Dirty water shoots into a cleaning robot's recovery tank with screws, paper and grit in it, and a cleaner must be able to lift the solids out by hand. Measure from midway between two 5 mm locating holes, 138 apart, in the ledges at the tank's mouth. The ledges' inner edges are at x ±62; the mouth ends 43 behind and is open to 44 ahead and beyond. The inlet pipe, 37.6 outside, comes from behind at x 31, 99 below the ledges, and ends 44.5 behind the datum. A lid seal starts at x ±77, and the lid lies 6 above the ledges. Water and air must pass on freely. 200 a year.

Fine slots, a hanging flange and a window in one piece would need a complicated mould. At 200 a year it is printed in PA12, which stands water and detergent.

The box is 118 x 80 and 175 deep, with 3 mm of play between the ledges and at the rear. It clears the pipe's end by 4.5 mm, so it lifts straight out. A window 40 wide and 50 high faces the pipe. The wall opposite has no slots: the jet strikes it, loses its speed and drops its load. Water leaves by 3 mm slots in both sides and the floor, 4 mm apart.

The flange is 148 wide and 2.5 thick, inside the seal and under the lid. Two 4 mm pegs drop into the holes and stop it sliding when the robot brakes. A bar across the top is the handle and ties the 1.5 mm walls together.

The part in CadQuery (millimetres):

```python
"""Debris basket. Hangs on the mouth's ledges, z = 0, and lifts straight out by its bar. The jet enters by its window and strikes the closed wall ahead."""

import cadquery as cq

SHELF_Z = 423
TANK_H = 516
TANK_WALL = 5
TANK_X = 131
NECK_H = 50
BASKET = (118, 80, 175)
BASKET_PEGS = 138
PORT_Z = 890
INLET_X = 162
HOSE_D = 38


def slab(w, h, z0, z1, r=0):
    body = cq.Workplane("XY", origin=(0, 0, z0)).rect(w, h).extrude(z1 - z0)
    return body.edges("|Z").fillet(r) if r else body


(w, length, deep), wall, lug = BASKET, 1.5, 2.5

basket = (
    slab(w, length, -deep, lug, r=8)
    .union(slab(BASKET_PEGS + 10, length - 20, 0, lug, r=4))
    .cut(slab(w - 2 * wall, length - 2 * wall, wall - deep, lug, r=8 - wall))
    .union(slab(w - wall, 10, lug - 8, lug))
)

pegs = (
    cq.Workplane("XY", origin=(0, 0, -TANK_WALL))
    .rarray(BASKET_PEGS, 1, 2, 1)
    .circle(4 / 2)
    .extrude(TANK_WALL)
)
basket = basket.union(pegs)

window = (
    cq.Workplane("XZ")
    .center(INLET_X - TANK_X, PORT_Z - SHELF_Z - TANK_H - NECK_H)
    .rect(HOSE_D + 2, HOSE_D + 12)
    .extrude(-length)
    .edges("|Y")
    .fillet(18)
)
basket = basket.cut(window)

for low in (8, 62):
    slots = (
        cq.Workplane("XY", origin=(0, 0, low - deep))
        .rarray(1, 7, 1, 9)
        .rect(w + 2, 3)
        .extrude(46)
    )
    basket = basket.cut(slots)

floor_slots = (
    cq.Workplane("XY", origin=(0, 0, -deep))
    .rarray(7, 1, 15, 1)
    .rect(3, length - 20)
    .extrude(wall)
)
basket = basket.cut(floor_slots)

result = basket
```
